- Ties two valve stems together so that they rise and fall in step, and carries the lock bar and the position magnet.
- Datum: the stems' plane, midway between them, at the yoke's mid-height.
- Stems: 15.95 mm, 130 mm apart, each with an M6 cross thread at datum height, screwed from the front.
- Lock bar: its back lies 14 mm in front of the datum; four M6 screws at ±7 and ±21 mm.
- Magnet: disc 6 x 3 mm, glued in, facing rearward, 50 mm to one side and 5 mm down. Reed switches sit behind a wall.
- Room: a window 156 mm wide and 86 mm high, with the wall 12.7 mm behind the datum. Stroke 53 mm.
- Load: if the air fails after shutting at 6 bar, the lock bar holds the middle against 2,679 mm² × 0.6 MPa = 1,610 N.
- Air side, baked with the valve at 120 °C, 400 a year.

When the air fails, the yoke becomes a beam: the lock holds its middle while the two stems pull at its ends. It is milled from 6061-T6 as a plain bar, 152 mm long, 20 mm high and 24.5 mm deep. With all the load at the centre it sees 1,610 × 130 / 4 = 52,300 N·mm. Divided by 1,633 mm³, that is 32 MPa, low for this alloy.

The length leaves 2 mm at each end of the window, and the back clears the wall by 2.2 mm. At 20 mm high plus 53 mm of stroke, it uses 73 of the window's 86 mm.

The stems pass through 16 mm bores. Screws through 6.1 mm holes in the front draw each stem against the bore's front wall, where the metal is 6 mm thick. That takes up the play, so the stems move together.

The four bar threads run right through. The magnet sits in a pocket 3 mm deep, flush with the back. Aluminium does not shield its field. For the bake it is of grade N42SH, good for 150 °C, and the glue is an epoxy rated for 120 °C.

CAD program (FreeCAD, mm):

```python
"""Yoke."""

import FreeCAD as App
import Part
from FreeCAD import Vector

STEM_X = 65
BUSH_ID = 16
YOKE_W = 152
YOKE_FRONT = -14
YOKE_BACK = 10.5
YOKE_H = 20
YOKE_HOLE = 6.1
BAR_SCREW_XS = (-21, -7, 7, 21)
MAGNET_X, MAGNET_Z, MAGNET_D, MAGNET_T = 50, -5, 6, 3
STEMS = (-STEM_X, STEM_X)
DOWN = Vector(0, 0, -1)
FROM_FRONT = Vector(0, 1, 0)
FROM_BACK = Vector(0, -1, 0)


def holes(places, d, depth, direction):
    return [Part.makeCylinder(d / 2, depth, Vector(*p), direction) for p in places]


yoke = Part.makeBox(
    YOKE_W, YOKE_BACK - YOKE_FRONT, YOKE_H, Vector(-YOKE_W / 2, YOKE_FRONT, -YOKE_H / 2)
)
cutters = holes([(x, 0, YOKE_H / 2) for x in STEMS], BUSH_ID, YOKE_H, DOWN)
cutters += holes([(x, YOKE_FRONT, 0) for x in STEMS], YOKE_HOLE, -YOKE_FRONT, FROM_FRONT)
cutters += holes([(x, YOKE_FRONT, 0) for x in BAR_SCREW_XS], 6, YOKE_BACK - YOKE_FRONT, FROM_FRONT)
cutters += holes([(MAGNET_X, YOKE_BACK, MAGNET_Z)], MAGNET_D + 0.1, MAGNET_T, FROM_BACK)
for cutter in cutters:
    yoke = yoke.cut(cutter)

result = yoke.removeSplitter()
Part.show(result)
```
